We need a fixed sleeve that carries a cable bundle up through the greased gearing of a robot's turning base and keeps the grease off the cables.

Datum is the underside of the base's deck; heights count upward on the turning axis. The deck is 17 thick with a Ø40 H7 hole, whose upper side is open to grease. The hole's lower mouth has a lead-in cone 2.5 deep. Four M5 threads, 9 deep, stand round it on Ø60. The sleeve goes in from below.

From 39 to 122 a gear with a Ø43 bore spins round it at about 800 rpm. From 123 to 130 a 40 mm lip seal in the turret runs on it, turning ±170° at up to 150°/s. The cables must be guided to a height of 270 above the floor, which is 140 above the datum.

The bundle is Ø26 and twists as the turret turns. Flanged plastic liners, Ø32 outside and 12 long, are pressed into both ends. Quantity: 300 a year.

Two seals settle this piece: a lip seal that turns on its outside, and a static seal where it passes the deck. Both want a round, smooth surface, so it is turned from C45 bar in one piece with its flange.

The outside is Ø39.96, which fits the deck's H7 hole, serves as the seal's track and clears the spinning gear by 1.5 mm all round. The bore is Ø32 for the liners. That leaves a 4 mm wall, and 2.5 mm under the O-ring groove.

The groove is 2.8 wide and 1.5 deep for a 2 mm cord. Its middle lies 5 mm above the flange, past the deck's lead-in cone and well inside the 17 mm hole. The top 3 mm taper by 1 mm a side, so the lip seal slides on without being cut.

The flange is Ø72 × 6 with four Ø5.5 holes. The surface is blackened, which adds almost nothing to the fits.

CAD program (FreeCAD, mm):

```python
"""Cable tube."""

import math
import FreeCAD as App
import Part
from FreeCAD import Vector

LEAD_IN = 0.5
CLEARANCE = {3: 3.4, 4: 4.5, 5: 5.5, 6: 6.6, 8: 9, 10: 11, 16: 18}


def polar(radius, angle):
    return radius * math.cos(math.radians(angle)), radius * math.sin(math.radians(angle))


def ring(z, circle, count):
    """Points on a bolt circle, half a pitch off x."""
    return [Vector(*polar(circle / 2, 180 / count + 360 * k / count), z) for k in range(count)]


def turned(profile):
    """A solid of revolution about z, from (radius, height) corners."""
    points = [Vector(r, 0, z) for r, z in profile]
    face = Part.Face(Part.makePolygon(points + points[:1]))
    return face.revolve(Vector(0, 0, 0), Vector(0, 0, 1), 360)


CORD_GROOVE = 2.8
CORD_DEPTH = 1.5
CORD_AT = 5
DECK_UNDER = 130
TUBE_D, TUBE_BORE, TUBE_FLANGE, TUBE_THICK, TUBE_TOP = 40, 32, 72, 6, 270


def shaft(d):
    """Radius of a spigot or journal in an H7 bore of that size."""
    return d / 2 - 0.02


TUBE_LENGTH, TUBE_GROOVE = TUBE_TOP - DECK_UNDER, (CORD_AT - CORD_GROOVE / 2, CORD_AT + CORD_GROOVE / 2)
TUBE_OUTSIDE = [(TUBE_FLANGE / 2 - LEAD_IN, -TUBE_THICK), (TUBE_FLANGE / 2, LEAD_IN - TUBE_THICK), (TUBE_FLANGE / 2, 0), (shaft(TUBE_D), 0), (shaft(TUBE_D), TUBE_LENGTH - 3), (TUBE_D / 2 - 1, TUBE_LENGTH)]
TUBE_INSIDE = [(TUBE_BORE / 2 + 1.5, TUBE_LENGTH), (TUBE_BORE / 2, TUBE_LENGTH - 1.5), (TUBE_BORE / 2, 1.5 - TUBE_THICK), (TUBE_BORE / 2 + 1.5, -TUBE_THICK)]
TUBE_SCREWS = [Part.makeCylinder(CLEARANCE[5] / 2, TUBE_THICK + 2, p) for p in ring(-TUBE_THICK - 1, 60, 4)]

r, floor, (low, high) = shaft(TUBE_D), TUBE_D / 2 - CORD_DEPTH, TUBE_GROOVE

tube = turned([*TUBE_OUTSIDE[:4], (r, low), (floor, low), (floor, high), (r, high), *TUBE_OUTSIDE[4:], *TUBE_INSIDE])

result = tube.cut(TUBE_SCREWS).removeSplitter()
Part.show(result)
```
